A sensor at the rear of a robot joint reads the angle of the output flange at the front. We need the shaft that carries this angle back through the motor's hollow rotor. It transmits no drive torque.

Datum: the flange's front face, z rearward. The flange has a Ø20 recess with its floor at z 4, of which the customer's pilot takes the first 3 mm. Then come an Ø11 bore to z 7.1 and an M6 x 0.75 thread to z 13.4. The rotor's bore is Ø5.3 from z 13.9 to 30.9. A 4 x 8 x 3 bearing sits at z 31.5 to 34.5, and behind it a magnet holder with an M4 x 0.5 thread, free to z 39.1.

Flange and rotor may be 0.04 mm out of line; the bearing is rated for 395 N. The shaft goes in from the front, once the gear is closed, and must keep the grease in. 1,500 a year.

The awkward demand is the misfit of 0.04 mm, which a stiff shaft would turn into a steady load on the small bearing. I waist the shaft to 3 mm over 17.5 mm, with rounded ends. It then bends at about 400 N/mm, so the misfit costs 400 x 0.04 = 16 N.

It is turned from quenched and tempered 42CrMo4 on the tailstock, since it is 35.4 mm long and thin, and then blackened. On a plain end face the tailstock's point would find no seat, so the tail has a centre hole of 1 mm, countersunk at 60° to 2.12 mm. That stays inside the M4 thread's core of 3.39 mm.

At the front a head of Ø15 x 0.8 mm stops on the recess floor and leaves 3.2 mm for the pilot. Four blind holes in it take a pin wrench. The neck has a groove of Ø9.5 for a 1 mm O-ring, which the 11 mm bore squeezes by a quarter. Beyond the M6 thread the shaft is Ø4.7, 0.3 mm clear of the rotor, and steps down to 4 mm, so that the magnet holder can clamp the bearing against the step.

The model, in CadQuery:

```python
"""Output shaft. Carries the flange's angle back through the rotor to the output encoder.

Here z runs rearward from the head's front face, which lies 3.2 behind the flange's front face.
Sizes that end in _AT count from the housing's front face, 1.5 (FLANGE_RISE) behind the flange's.

Its waist is a quill that bends at 400 N/mm: 0.04 of misfit between flange and rotor puts 16 N on the tail bearing, which is rated for 395."""

import math
import cadquery as cq

FLANGE_RISE = 1.5
EDGE = 0.2
LEAD_IN = 0.3
DRILL_POINT = 118
SEAT_PLAY = 0.005
FLOAT_PLAY = 0.01
RECESS_DEPTH = 4
HEAD_D, HEAD_T = 15, 0.8
PIN_HOLES = ((-3.4, 1.8), (-1.1, 1.3), (1.1, 1.3), (3.4, 1.8))
PIN_HOLE_DEPTH = 1.8
NECK_D = 11
NECK_END = 3.6
NECK_RING_D = 9.5
NECK_GROOVE_Z = 1.4
NECK_GROOVE_W = 1.4
SHAFT_THREAD_D = 6
SHAFT_THREAD_Z = 4.9
SHAFT_THREAD_END = 10.2
TAIL_D = 4.7
TAIL_END_AT = 37.1
CENTRE_D, CENTRE_DEPTH, CENTRE_TIP = 1, 2, 0.3
CENTRE_SINK_D, CENTRE_SINK = 2.12, 0.97  # 60 degrees, inside the M4 thread's core
QUILL_D, QUILL_AT, QUILL_L, QUILL_R = 3, 12, 17.5, 2.5
HEAD_AT = RECESS_DEPTH - FLANGE_RISE - HEAD_T
TAIL_BORE = 4
TAIL_BALL_AT = 30


def ring(outer, inner, z, width):
    return cq.Workplane("XY", origin=(0, 0, z)).circle(outer / 2).circle(inner / 2).extrude(width)


def blind_hole(x, d, depth):
    """What a drill takes out of the front face at x."""
    tip = d / 2 / math.tan(math.radians(DRILL_POINT / 2))
    return (
        cq.Workplane("XZ", origin=(x, 0, 0))
        .polyline([(0, 0), (d / 2, 0), (d / 2, depth), (0, depth + tip)])
        .close()
        .revolve(360, (0, 0, 0), (0, 1, 0))
    )


OUTPUT_SHAFT_L = TAIL_END_AT - HEAD_AT
TAIL_CENTRE = [(0, OUTPUT_SHAFT_L - CENTRE_DEPTH - CENTRE_TIP), (CENTRE_D / 2, OUTPUT_SHAFT_L - CENTRE_DEPTH),
               (CENTRE_D / 2, OUTPUT_SHAFT_L - CENTRE_SINK), (CENTRE_SINK_D / 2, OUTPUT_SHAFT_L), (0, OUTPUT_SHAFT_L)]

part = (
    cq.Workplane("XY")
    .circle(HEAD_D / 2).extrude(HEAD_T)
    .faces("<Z").edges().chamfer(EDGE)
    .faces(">Z").workplane().circle((NECK_D - FLOAT_PLAY) / 2).extrude(NECK_END - HEAD_T)
    .faces(">Z").edges().chamfer(LEAD_IN)
    .faces(">Z").workplane().circle(SHAFT_THREAD_D / 2).extrude(SHAFT_THREAD_END - NECK_END)
    .faces(">Z").edges().chamfer(0.5)
    .faces(">Z").workplane().circle(TAIL_D / 2).extrude(TAIL_BALL_AT - HEAD_AT - SHAFT_THREAD_END)
    .faces(">Z").workplane().circle((TAIL_BORE - SEAT_PLAY) / 2).extrude(TAIL_END_AT - TAIL_BALL_AT)
    .faces(">Z").edges().chamfer(LEAD_IN)
)
part = part.cut(ring(HEAD_D, NECK_RING_D, NECK_GROOVE_Z, NECK_GROOVE_W))  # O-ring groove
part = part.cut(ring(HEAD_D, TAIL_D, NECK_END, SHAFT_THREAD_Z - NECK_END))  # thread relief

quill = cq.Sketch().rect(HEAD_D, QUILL_L).vertices().fillet(QUILL_R).reset()
quill_centre = cq.Location(cq.Vector((QUILL_D + HEAD_D) / 2, QUILL_AT - HEAD_AT + QUILL_L / 2, 0))
part = part.cut(
    cq.Workplane("XZ").placeSketch(quill.moved(quill_centre)).revolve(360, (0, 0, 0), (0, 1, 0))
)

for x, d in PIN_HOLES:
    part = part.cut(blind_hole(x, d, PIN_HOLE_DEPTH))

# centre hole for the tailstock
part = part.cut(cq.Workplane("XZ").polyline(TAIL_CENTRE).close().revolve(360, (0, 0, 0), (0, 1, 0)))

result = part
```
